Each side brush of a cleaning robot is driven by an upright motor through two gear stages. Needed: the lower half of the gearbox, which also carries the brush shaft's bearing.

Datum: brush axis; u toward the motor, z up from the floor.

- Brush gear at u 0: radius 12.9, z 22.3 to 26.3. Its 6 mm shaft runs down in an oiled bush, 6 x 8 x 6.
- Cluster gear at u 15: radius 15.4, z 22.2 to 29.4, on a 2 mm pin.
- Motor axis at u 32.5; screw heads 5 mm across, 8.5 mm to either side.
- Lid: lower face at z 31.3.
- Chassis: 11.8 mm hole round the brush axis; bosses at u -19 and 52.5, tops at z 29.5, for 2.2 mm screws that also hold the lid. Round the hole its floor reaches z 15.4; its rim, which runs under one side of the gearbox, reaches z 20.
- A 1 mm washer lies on the brush hub, whose top is at z 12.
- Peak brush torque: 0.1 N m. Hair and wet dust.
- 100,000 a year; one design for both sides.

The tooth load is small: 0.1 N m on the brush gear's 12.5 mm pitch radius is 8 N. ABS is enough, and one moulding forms gear room, bearing seat and ears.

The wall follows the gears with 0.7 mm of room and is 1.8 mm thick. The floor's upper face is at 22.1 mm, just under both gears.

The bush needs more length than the floor has. A spigot of 11.5 mm runs down through the chassis hole to z 13, so it holds the bush, centres the case on the brush axis and meets the washer that keeps hair out. The bush's seat tapers from 8.01 to 7.9 mm: it starts freely and ends tight on a shoulder.

A boss below the floor gives the gear pin 3 mm of press fit. Two ears, 1.8 mm thick, lie on the chassis bosses under the lid, so the same screws clamp both.

The model, in build123d:

```python
"""Side gear case."""

import math
from collections import namedtuple
from build123d import *

DRAFT = 0.6
PIN_DRAFT = 0.52
CLEAR = 2.5
LEAD_IN = 0.4  # chamfer on the mouth of a seat
GEAR_WALL = 1.8
PINION_TEETH = 10
PINION_MODULE = 0.5
SHIFT = 0.3
SIDE_STAGES = ((PINION_MODULE, PINION_TEETH, 60), (0.5, 10, 50))
PIN_SEAT = 1.98
Motor = namedtuple("Motor", "d length nose shaft screw_r screw")
SIDE_MOTOR = Motor(32, 19.5, 6.2, 2, 8.5, 2.5)  # 500 can
SIDE_CASE_Z = 20.3
SIDE_MOTOR_Z = 33.1
SIDE_EARS = (-19, 52.5)
SIDE_BUSH = (6, 8, 6)
SPIGOT_D = 11.4
SPIGOT_Z = 13


def polar(centre, r, angle):
    return centre[0] + r * math.cos(math.radians(angle)), centre[1] + r * math.sin(math.radians(angle))


def bearing_of(a, b):
    return math.degrees(math.atan2(b[1] - a[1], b[0] - a[0]))


def centres(stage):
    return stage[0] * (stage[1] + stage[2]) / 2


def tip_r(stage):
    return stage[0] * (stage[2] / 2 + 1 - SHIFT)


SIDE_GEAR_U = centres(SIDE_STAGES[1])
SIDE_MOTOR_U = SIDE_GEAR_U + centres(SIDE_STAGES[0])
SIDE_BUSH_Z = SIDE_CASE_Z + GEAR_WALL + 0.1 - SIDE_BUSH[2]


def discs(points, d):
    with BuildSketch() as sk, Locations(*[p[:2] for p in points]):
        Circle(d / 2)
    return sk.sketch


def disc(d, at=(0, 0)):
    return discs([at], d)


def hull(*circles):
    """Tangents round circles (x, y, r), listed anticlockwise."""
    pairs = list(zip(circles, [*circles[1:], circles[0]]))
    out = [bearing_of(a, b) - math.degrees(math.acos((a[2] - b[2]) / math.dist(a[:2], b[:2]))) for a, b in pairs]
    with BuildSketch() as sk:
        with BuildLine():
            for k, (a, b) in enumerate(pairs):
                ThreePointArc(*[polar(a, a[2], out[k - 1] + f * ((out[k] - out[k - 1]) % 360)) for f in (0, 0.5, 1)])
                Line(polar(a, a[2], out[k]), polar(b, b[2], out[k]))
        make_face()
    return sk.sketch


def prisms(sketches, z0, z1, draft=DRAFT, on=Plane.XY):
    """Each face extruded from height z0, where it has its size, to z1, narrowing by the draft."""
    way, solids = on.z_dir * math.copysign(1, z1 - z0), []
    for sketch in sketches if isinstance(sketches, list) else [sketches]:
        for face in sketch.faces():
            solid = Solid.extrude(on.offset(z0) * face, way * abs(z1 - z0))
            walls = [f for f in solid.faces() if abs(f.normal_at().dot(way)) < 0.5]
            solids.append(solid.draft(walls, Plane(on.offset(z0).origin, z_dir=way), draft) if draft else solid)
    return solids


def pad(sketches, z0, z1, draft=DRAFT, on=Plane.XY):
    add(prisms(sketches, z0, z1, draft, on))


def pocket(sketches, z0, z1, draft=DRAFT, on=Plane.XY):
    add(prisms(sketches, z0, z1, draft, on), mode=Mode.SUBTRACT)


def holes(points, d, z0, z1, on=Plane.XY):
    pocket(discs(points, d), z0, z1, 0, on)


def cored(points, d, z0, z1, on=Plane.XY):
    """Deep holes, narrowing from their mouth at z0."""
    pocket(discs(points, d), z0, z1, PIN_DRAFT, on)


def lead_in(points, d, z, way, on=Plane.XY):
    """Chamfers the mouths of holes that run from height z that way."""
    cone = Solid.make_cone(d / 2 + LEAD_IN, d / 2 - 0.1, LEAD_IN + 0.1)
    add([on.location * Pos(*at[:2], z) * Rot(90 - 90 * way, 0, 0) * cone for at in points], mode=Mode.SUBTRACT)


def side_outline(inset=0):
    room = 0.7 + GEAR_WALL - inset
    middle = (SIDE_GEAR_U, 0, tip_r(SIDE_STAGES[0]) + room)
    return hull((0, 0, tip_r(SIDE_STAGES[1]) + room), middle, (SIDE_MOTOR_U, 0, SIDE_MOTOR.screw_r + 2.3 + room), middle)


def side_ears():
    return hull((SIDE_EARS[0], 0, 3.5), (SIDE_EARS[1], 0, 3.5))


top, floor = SIDE_MOTOR_Z - GEAR_WALL, SIDE_CASE_Z + GEAR_WALL
with BuildPart() as case:
    pad(side_outline(), top, SIDE_CASE_Z)
    pad(side_ears(), top, top - GEAR_WALL, 0)
    pocket(side_outline(GEAR_WALL), top, floor)
    pad(disc(SPIGOT_D + 0.1), SIDE_CASE_Z, SPIGOT_Z)
    pad(disc(5, (SIDE_GEAR_U, 0)), SIDE_CASE_Z, SIDE_CASE_Z - 2.2, 0)
    cored([(0, 0)], SIDE_BUSH[1] + 0.01, floor, SIDE_BUSH_Z)
    cored([(0, 0)], SIDE_BUSH[0] + 0.6, SIDE_BUSH_Z, SPIGOT_Z)
    lead_in([(0, 0)], SIDE_BUSH[1], floor, -1)
    holes([(SIDE_GEAR_U, 0)], PIN_SEAT, floor, SIDE_CASE_Z - 1.2)
    holes([(u, 0) for u in SIDE_EARS], CLEAR, top - GEAR_WALL, top)

result = case.part
```
